Each of two light cables, 6 mm across with a plastic sleeve, has to end firmly in the back of a small indoor lamp. Taking the outside of that back as datum, the wall is 3 mm thick with a 10.4 mm hole, and a nut M10 × 0.75, 5 mm thick, tightens from inside. The neighbouring cable is 22 mm away, which limits anything outside to 20 mm across; inside, nothing should reach deeper than 12 mm, or the light has no room to spread. The cable weighs up to 0.2 kg, is tugged now and then, and is bonded in place for good. Ten pieces a year.

The piece is a hollow screw with a head: the cable is glued through it and the nut pulls the head against the lamp. All of it is round, so it is turned from 6061 bar in one chucking and tumbled.

The bore is 6.1 mm, which leaves 0.05 mm all round for glue. It runs the full 20 mm, giving about 380 mm² of bond, ample for a tug on a light cable.

The threaded end is 10 mm long. Wall and nut use 8 mm of it, and it stays short of the 12 mm limit. Under the head a groove 2 mm wide and 8.9 mm across ends the thread. It lies inside the 3 mm wall, so the nut clamps before it runs out of thread, and 1.4 mm of metal remains over the bore.

The head is 14 mm across, which covers the 10.4 mm hole and leaves 8 mm to its neighbour. Its 10 mm length gives fingers a grip while the nut is tightened.

The part in build123d (millimetres):

```python
"""Light outlet."""

from build123d import *

LEAD_IN = 0.7
GLUE_GAP = 0.1
LIGHT_CABLE_D = 6
OUTLET_D, OUTLET_L, OUTLET_HEAD_D, OUTLET_HEAD_L, OUTLET_RELIEF = 10, 10, 14, 10, (8.9, 2)


def half_section(points):
    """The (radius, z) outline of a turned piece."""
    with BuildSketch(Plane.XZ) as section:
        Polygon(*points, align=None)
    return section.sketch


bore, rim, head, (relief_d, relief_w) = (LIGHT_CABLE_D + GLUE_GAP) / 2, OUTLET_D / 2, OUTLET_HEAD_D / 2, OUTLET_RELIEF
with BuildPart() as outlet:
    revolve(half_section([
        (bore, -OUTLET_L), (rim - LEAD_IN, -OUTLET_L), (rim, LEAD_IN - OUTLET_L), (rim, -relief_w), (relief_d / 2, -relief_w), (relief_d / 2, 0),
        (head, 0), (head, OUTLET_HEAD_L), (bore, OUTLET_HEAD_L)]), Axis.Z)

result = outlet.part
```
